Panel builders grip a small relay by this cover and read its two indicators through it. Depths are from the front face, heights from the short edge at the coil end.

- Base: spigot 19 x 25.6 mm, flange at depth 33 mm. Two side barbs at height 14 mm, 4 mm wide, tips 20.2 mm apart, locking faces at depth 31.75 mm.
- 40 N, pushing and pulling, as the relay is plugged in and out.
- Green LED: tip at depth 1.4 mm, height 6.6 mm, 6 mm left of the middle.
- Orange flag: two tips at depth 1.7 mm, 4.4 to 7.9 mm from the middle. Their lower edges drop from height 23.5 to 21 mm and must show only when down.
- The flag's crossbar, 1.4 x 18.5 mm, slides in depth at 24.2 mm, height 26 mm.
- A rocker, 18 mm wide, has side stops at depth 11 mm, height 23.95 mm. It must not lift 0.95 mm. Near the side walls its front edge lies at depth 6.3 mm.
- Footprint within 28 x 21.5 mm; flat front for a clip; UL 94 V-0.
- 2,000,000 a year.

Both indicators sit behind the front, so the whole cover is clear polycarbonate V-0 and needs no separate lens. It is injection moulded, with 1.1 mm sides, a 1.2 mm face and half a degree of draft.

An opaque black print, 17 x 6.3 mm, hides the raised flag tips. It covers the smooth face from height 20 to 26.3 mm, save for two clear panes, 3 x 1.8 mm, from height 21.1 to 22.9 mm. The raised flag tips end 0.6 mm above the panes and drop behind them.

Moulded grooves, 0.15 mm deep, would save the print but not hide the tips. Their 37 degree flanks shift the view only about 0.5 mm sideways and the tips are 3.5 mm wide, so orange would show through even when the flag is up. The print goes on the outside, where a printing pad reaches, in an ink that does not craze polycarbonate. Its film, about 0.01 mm thick, leaves the front flat for the clip.

Rails along the side walls carry the crossbar with about 0.2 mm of play under the roof. Their undersides lie about 0.4 mm above the rocker's stops, so a shock cannot lift it 0.95 mm.

Two side windows, 4.3 x 2.5 mm, snap over the barbs. Each holds 0.45 mm of barb, so a 40 N pull gives 20 / (4 x 0.45) = 11 MPa. Slides in the mould form them.

The gate stands in a field sunk 0.4 mm, so its pip ends level with the face under the clip.

CAD program (CadQuery, mm):

```python
"""Cover."""

from math import radians, tan
import cadquery as cq

WIDTH = 21.4
HEIGHT = 28
CORNER = 0.9
MID = HEIGHT / 2
WALL, FACE_WALL, STEP, DRAFT = 1.1, 1.2, 0.1, 0.5
MOUTH_Y = 33
BAND_Y = 7.2
CATCH_Y = 31.8
CATCH_L = 2.5
CATCH_W = 4.3
LEAD_IN_X = WIDTH / 2 - WALL + 0.05
# After moulding, the smooth face is printed opaque black over PRINT_W x 6.3, from z = 20 to 26.3,
# but for two clear panes for the flag's tips, 3 x 1.8, centred on x = 6.5 and -6.5, z = 22
PRINT_W = 17
GATE_X, GATE_Z, GATE_FIELD, GATE_SINK, GATE_D = 0.8, 8.2, (4.4, 3.5), 0.4, 1.2
RAIL_X, RAIL_T, RAIL_END, PAD_END, PAD_Z = 8.5, 0.7, 25.5, 6, (18.8, 21.2)
BAR_Z = 26
BAR_D = 1.4


def across(y, x=0, z=0):
    """The plane at depth y, facing the front."""
    return cq.Workplane("XZ", origin=(x, y, z))


def rounded(width, height, radius):
    return cq.Sketch().rect(width, height).vertices().fillet(radius)


def shell(start, end, inset, radius):
    outline = rounded(WIDTH - 2 * inset, HEIGHT - 2 * inset, radius)
    return across(start, z=MID).placeSketch(outline).extrude(start - end, taper=DRAFT)


lean = tan(radians(DRAFT))

band = (MOUTH_Y - BAND_Y) * lean + STEP
roof = HEIGHT - band - BAND_Y * lean

# rounded inside corners behind the face
room = shell(BAND_Y + 0.2, FACE_WALL, WALL + band, 0.7).faces("<Y").edges().fillet(FACE_WALL / 2)

cover = (
    shell(MOUTH_Y, BAND_Y, 0, CORNER)
    .union(shell(BAND_Y, 0, band, CORNER - band + STEP))
    .faces("<Y").edges().fillet(0.5)
    .cut(shell(MOUTH_Y, BAND_Y + 0.2, WALL, 0.4))
    .cut(room)
)

# rounded brow over the print
brow_x = PRINT_W / 2 + 0.5
brow_z = roof - FACE_WALL
brow = (
    cq.Workplane("YZ")
    .moveTo(0, brow_z)
    .lineTo(FACE_WALL, brow_z)
    .lineTo(FACE_WALL, HEIGHT)
    .lineTo(0, HEIGHT)
    .close()
    .extrude(brow_x, both=True)
    .cut(
        cq.Workplane("YZ")
        .moveTo(FACE_WALL, brow_z)
        .circle(FACE_WALL + 0.01)
        .extrude(brow_x + 1, both=True)
    )
)
cover = cover.cut(brow)

# Rails with ramped ends guide the flag's bar; with the short ribs they keep the rocker on its hinge under shock
rail_z = BAR_Z - BAR_D / 2 - 0.1
for end, z, ramp in (RAIL_END, rail_z, 0.35), (PAD_END, PAD_Z[0], 0), (PAD_END, PAD_Z[1], 0):
    sections = []
    for y, drop in (end, ramp), (end - 1, 0), (FACE_WALL, 0):
        grow = (end - y) * lean
        x0, x1 = RAIL_X - grow, WIDTH / 2 - 0.8
        z0, z1 = z - RAIL_T - grow, z + grow - drop
        corners = [(x0, y, z0), (x1, y, z0), (x1, y, z1), (x0, y, z1)]
        sections.append(cq.Wire.makePolygon([cq.Vector(*c) for c in corners], close=True))
    rail = cq.Workplane(obj=cq.Solid.makeLoft(sections, True))
    cover = cover.union(rail).union(rail.mirror("YZ"))

# Catch windows, each with a flared lead-in
cover = cover.cut(
    cq.Workplane("YZ")
    .moveTo(CATCH_Y - CATCH_L / 2, MID)
    .rect(CATCH_L, CATCH_W)
    .extrude(WIDTH, both=True)
)
cover = cover.cut(
    cq.Workplane("YZ")
    .polyline([
        (CATCH_Y - CATCH_L, MID - 2.7),
        (MOUTH_Y, MID - 3.5),
        (MOUTH_Y, MID + 3.5),
        (CATCH_Y - CATCH_L, MID + 2.7),
    ])
    .close()
    .extrude(LEAD_IN_X, both=True)
)

# Sunken field with the gate pip, beside the lamp
cover = (
    cover.union(
        across(FACE_WALL, GATE_X, GATE_Z)
        .placeSketch(rounded(GATE_FIELD[0] + 1, GATE_FIELD[1] + 1, 0.5))
        .extrude(-GATE_SINK / 2)
    )
    .cut(
        cq.Workplane("ZX", origin=(GATE_X, 0, GATE_Z))
        .rect(GATE_FIELD[1], GATE_FIELD[0])
        .extrude(GATE_SINK, taper=30)
    )
    .union(across(GATE_SINK, GATE_X, GATE_Z).circle(GATE_D / 2).extrude(GATE_SINK))
)

result = cover
```
